We need the housing of a guided air cylinder, 20,000 a year over all strokes. Datum: bore axis and front face, x rearward; rear face at 64.5.

- Piston: 40 mm bore; its seal works from x = 15.9 to 57.9.
- Front collar: 40.9 mm flange; stops on a 30° cone from x = 7.2.
- Snap ring: 42.6 × 1.5 mm, front at x = 4, 0.2 mm play; pushes forward with up to 1,885 N, at proof.
- End disc: 41.08 mm, against a shoulder at x = 60; its rim spreads to 42 mm at x = 62.3 to 63.3.
- Bushes: 9.03 × 20 mm, flush in front at (20, 20) and (−20, −20), for 6 mm rods reaching x = 56.
- M5 bolts: at the other two corners, heads sunk at either end.
- Air: 1/8 NPT at x = 11 and 56.5 on one side, entering the bore at 13.9 and 59.2.
- Other sides: switch slots, 6 mm wide, 4 mm mouth.

Room 65 × 60 mm. Pressure 1.0 MPa, proof 1.5.

Every stroke needs the same section, so one hollow 6063-T6 extrusion serves them all, sawn to length. It gives four corner lobes for the rods and bolts, three slotted rails, and a ridge 5 mm above the lobes for the ports. The section is 57 × 52 mm.

Between the lobes the wall is 3 mm: 1.5 × 20 / 3 = 10 MPa of hoop stress at proof. The snap ring's groove leaves 1.7 mm there, ahead of the pressure. The ring bears on about 97 mm², or 19 MPa at proof.

The ports are 9 mm deep and stop 2 mm short of the bore. Their floors must be cut flat, as drawn: the point of a common 118° drill would reach 2.6 mm further and break into the bore, at the rear port under the piston's seal. A 2.5 mm drilling beside each port's centre carries the air in.

Behind the bushes the holes are 6.5 mm and run out at the rear, to vent the rods. The bolt holes are 5.5 mm, counterbored 9 × 7 mm at both ends.

Bore, collar seat and bush seats are cut in one clamping, because three parallel rods must slide in them. Hard anodising and honing give the seal its running surface.

The model, in CadQuery:

```python
"""Body, built along z from its front face at z = 0: z is the brief's x, and the ports face +x here."""

from math import radians, tan
import cadquery as cq

BORE = 40
STROKE = 35
LEAD_IN = 0.3  # chamfer on the bush seats and the end disc's seat
SEAL_RAMP = 30  # degrees to the axis, at the mouth of the bore
BODY_L = 29.5 + STROKE
BODY_W = 52  # over the corner lobes and the rails
WAIST_W = 46  # over the recessed sides
LOBE_W = 10
LOBE_CHAMFER = 3.2
RAIL_W = 8
RAIL_WALL = 1
RAIL_MOUTH = 4
RAIL_SIDES = (90, 180, 270)
RIDGE_H = 5
RIDGE_W = 14
RIDGE_FOOT_W = 16
HOLE_PITCH = 40
GUIDES = [(s * HOLE_PITCH / 2, s * HOLE_PITCH / 2) for s in (1, -1)]
MOUNTS = [(-x, y) for x, y in GUIDES]
MOUNT_D = 5.5
MOUNT_CBORE_D = 9
MOUNT_CBORE_DEPTH = 7  # at both ends
GUIDE_CLEAR_D = 6.5  # open to the rear, so that the guide rods trap no air
SEAT_D = 41  # at both ends: for the collar, and for the rear cover
RECESS_DEPTH = 4  # from the front face to the snap ring's groove
SEAT_DEPTH = 7.2  # then a cone, which stops the collar and leads the seals into the bore
RING_T = 1.5
RING_PLAY = 0.2  # for the ring to drop in, with the collar pushed back onto its cone; air then takes it up
RING_GROOVE_D = 42.6  # leaves 1.7 of wall at the waist
RING_GROOVE_W = RING_T + RING_PLAY
COVER_L = 5
COVER_LAND_H = 0.5
SWAGE_D = 42
SWAGE_W = 1
SWAGE_LIP = 1.2  # from the rear face to the groove
PORT_FACE = BODY_W / 2 + RIDGE_H
PORT_THREAD_D = 10.1  # roots, half way along the hand-tight length; the tap cuts a 1 in 16 taper, drawn plain
PORT_THREAD_DEPTH = 7.5  # a fitting is hand tight at 4.1 mm and wrench tight at 6.9
PORT_CORE_D = 8.75  # the 11/32 inch tap drill
PORT_DEPTH = 9
PORT_MOUTH_D = 11
PORTS = (11, BODY_L - 8)
DRILLING_D = 2.5  # vents either chamber at 500 mm/s
DRILLINGS = (PORTS[0] + 2.9, PORTS[1] + 2.7)  # the piston seal reaches neither, even with a bumper squeezed until metal meets
BUSH_D = 9  # pressed in flush with the front face
BUSH_L = 20


def prism(points, side=0):
    """A polygon extruded over the body's length, turned about z to the given side."""
    return cq.Workplane("XY").polyline(points).close().extrude(BODY_L).rotate((0, 0, 0), (0, 0, 1), side)


def body_profile():
    """The outside of the extruded section: four chamfered lobes, three switch rails, and the port ridge toward +x."""
    top, waist, lobe = BODY_W / 2, WAIST_W / 2, BODY_W / 2 - LOBE_W
    rise, corner = top - waist, top - LOBE_CHAMFER
    root = lobe - rise
    profile = cq.Workplane("XY").rect(WAIST_W, WAIST_W).extrude(BODY_L)
    for side in (0, 90, 180, 270):
        profile = profile.union(prism(
            [(waist, root), (top, lobe), (top, corner), (corner, top), (lobe, top), (root, waist)], side))
    outer, inner, mouth = RAIL_W / 2, RAIL_W / 2 - RAIL_WALL, RAIL_MOUTH / 2
    for side in RAIL_SIDES:
        for s in (1, -1):
            profile = profile.union(prism(
                [(waist, s * inner), (top - RAIL_WALL, s * inner), (top - RAIL_WALL, s * mouth),
                 (top, s * mouth), (top, s * outer), (waist, s * outer)], side))
    return profile.union(prism(
        [(waist, -RIDGE_FOOT_W / 2), (PORT_FACE, -RIDGE_W / 2), (PORT_FACE, RIDGE_W / 2),
         (waist, RIDGE_FOOT_W / 2)]))


bore = (
    cq.Workplane("XZ")
    .polyline([
        # Bore, and the collar's seat with its cone and ring groove
        (0, 0),
        (SEAT_D / 2, 0),
        (SEAT_D / 2, RECESS_DEPTH),
        (RING_GROOVE_D / 2, RECESS_DEPTH),
        (RING_GROOVE_D / 2, RECESS_DEPTH + RING_GROOVE_W),
        (SEAT_D / 2, RECESS_DEPTH + RING_GROOVE_W),
        (SEAT_D / 2, SEAT_DEPTH),
        (BORE / 2, SEAT_DEPTH + (SEAT_D - BORE) / 2 / tan(radians(SEAL_RAMP))),
        # The rear cover's seat and the groove for its swage
        (BORE / 2, BODY_L - COVER_L + COVER_LAND_H),
        (SEAT_D / 2, BODY_L - COVER_L + COVER_LAND_H),
        (SEAT_D / 2, BODY_L - SWAGE_LIP - SWAGE_W),
        (SWAGE_D / 2, BODY_L - SWAGE_LIP - SWAGE_W),
        (SWAGE_D / 2, BODY_L - SWAGE_LIP),
        (SEAT_D / 2, BODY_L - SWAGE_LIP),
        (SEAT_D / 2, BODY_L - LEAD_IN),
        (SEAT_D / 2 + LEAD_IN, BODY_L),
        (0, BODY_L),
    ])
    .close()
    .revolve(360, (0, 0), (0, 1))
)
body = body_profile().cut(bore)

# Guide holes with their bush seats
body = (
    body.pushPoints(GUIDES).circle(GUIDE_CLEAR_D / 2).cutBlind(BODY_L)
    .pushPoints(GUIDES).circle(BUSH_D / 2).cutBlind(BUSH_L)
)
body = body.faces("<Z").edges(cq.selectors.RadiusNthSelector(0)).chamfer(LEAD_IN)

# Mounting holes, counterbored at both ends
body = (
    body.copyWorkplane(cq.Workplane("XY", origin=(0, 0, BODY_L)))
    .pushPoints(MOUNTS).cboreHole(MOUNT_D, MOUNT_CBORE_D, MOUNT_CBORE_DEPTH)
    .copyWorkplane(cq.Workplane("XY"))
    .pushPoints(MOUNTS).circle(MOUNT_CBORE_D / 2).cutBlind(MOUNT_CBORE_DEPTH)
)

# Ports and their drillings
body = (
    body.copyWorkplane(cq.Workplane("YZ", origin=(PORT_FACE, 0, 0)))
    .pushPoints([(0, z) for z in PORTS]).hole(PORT_CORE_D, PORT_DEPTH)
    .pushPoints([(0, z) for z in PORTS]).cskHole(PORT_THREAD_D, PORT_MOUTH_D, 90, PORT_THREAD_DEPTH)
    .pushPoints([(0, z) for z in DRILLINGS]).hole(DRILLING_D, PORT_FACE - BORE / 2 + 1)
)

result = body
```
